Cupboard door for a living-room cabinet, hinged on the right seen from the front. 400 a year.

Datum: lower edge and finished free edge.

- Finished size 546 x 437 mm, 19 mm thick, including 1 mm ash bands on the top and both sides.
- Two hinge cups, 35 mm across and 11.5 mm deep, centred 524.5 mm across at heights 57 and 377. Each has 3.5 mm screws 518.5 mm across, 24 mm above and below its centre, entering 13.4 mm.
- Magnet strike: 3 mm screws 14 mm across, at heights 372.5 and 395.5, entering 10.5 mm.
- Handle: M4 screws from inside, 44 and 130 mm across, at height 384.
- A strip below has a tongue 5.8 mm thick, 6 mm high and 542 mm long, at mid-thickness.
- Someone may lean on the handle with 150 N.
- The outer face must show no fixings except the handle.

All the fittings, even the handle, are screwed on from the inner face. The widest holes are for the hinge cups: each bore, 35.2 mm across and 12.5 mm deep, leaves 6.5 mm of board in front. The screw pilots stop at 15 mm.

Veneered plywood with ash on both faces stays flatter than a solid panel of this size. The grain runs upright. The board is sawn to 544 x 436 mm, and the bands bring it to size.

Leaning on the handle twists the door on its hinges. With the door's own 33 N, the moment of about 77 Nm over 320 mm between cups puts some 240 N sideways on each. The cup bores take this directly, and the screws only hold the cups in.

The groove for the strip is 6 mm wide and 7 mm deep. It is cut right through the lower edge before banding, and the side bands then close its ends. The two handle holes are 4.5 mm, drilled through.

CAD program (FreeCAD, mm):

```python
"""Door board, without its bands.

x runs up from the lower edge, y from mid-width toward the hinges; the inner face is on z = 0.
The finished free edge, the brief's datum, is at y = -273.
"""

import FreeCAD as App
import Part
from FreeCAD import Vector

LEFT, RIGHT = -1, 1
HANDS = (LEFT, RIGHT)
WIDTH = 1100  # of the cabinet
BOARD = 19  # plywood, bought with ash veneer on both faces
BAND = 1
INSIDE = WIDTH - 2 * BOARD
PILOT = {3: 2, 3.5: 2.5, 4: 2.8, 5: 3.5}  # drill for each size of wood screw
PILOT_DEPTH = 15
LEG_H = 175
BASE_H = 455
BASE_TOP = LEG_H + BASE_H
FRONT_GAP = 4
SIDE_REVEAL = 2
TOP_REVEAL = 5
FRONT_W = (WIDTH - FRONT_GAP) / 2 - SIDE_REVEAL
FRONT_X = (FRONT_W + FRONT_GAP) / 2
FRONT_TOP = BASE_TOP - TOP_REVEAL
TONGUE = 6
TONGUE_GROOVE = 7
DOOR_STRIP_H = 13
DOOR_Z = LEG_H + DOOR_STRIP_H
DOOR_H = FRONT_TOP - DOOR_Z
PULL_L = 94
PULL_X = 89
PULL_Z = 572
PULL_POST = 8
PULL_HOLE = 4.5
PULL_CENTRES = PULL_L - PULL_POST
HINGE_Z = (245, 565)
CUP_D, CUP_DEPTH, CUP_IN = 35, 12.5, 4.5  # 35 mm cup hinge, full overlay, from the side's inner face
CUP_BORE = CUP_D + 0.2
CUP_SCREWS = 48
CUP_SCREW_IN = 10.5
CATCH_H = 13
STRIKE_SCREWS = 23


def on_door(x, z):
    return (z - DOOR_Z, x - FRONT_X)


def drill(points, diameter, depth):
    return [Part.makeCylinder(diameter / 2, depth, Vector(x, y, 0), Vector(0, 0, -1)) for x, y in points]


CUPS = [on_door(INSIDE / 2 - CUP_IN, z) for z in HINGE_Z]
CUP_HOLES = [on_door(INSIDE / 2 - CUP_SCREW_IN, z + s * CUP_SCREWS / 2) for z in HINGE_Z for s in HANDS]
STRIKE_HOLES = [on_door((BOARD + CATCH_H) / 2, PULL_Z + s * STRIKE_SCREWS / 2) for s in HANDS]
PULL_HOLES = [on_door(PULL_X + s * PULL_CENTRES / 2, PULL_Z) for s in HANDS]

groove = Part.makeBox(TONGUE_GROOVE, FRONT_W, TONGUE, Vector(0, -FRONT_W / 2, -(BOARD + TONGUE) / 2))

door_w = FRONT_W - 2 * BAND
door = Part.makeBox(DOOR_H - BAND, door_w, BOARD, Vector(0, -door_w / 2, -BOARD))
door = door.cut(
    [groove]
    + drill(CUPS, CUP_BORE, CUP_DEPTH)
    + drill(CUP_HOLES, PILOT[3.5], PILOT_DEPTH)
    + drill(STRIKE_HOLES, PILOT[3], PILOT_DEPTH)
    + drill(PULL_HOLES, PULL_HOLE, 2 * BOARD)
)

result = door
Part.show(result)
```
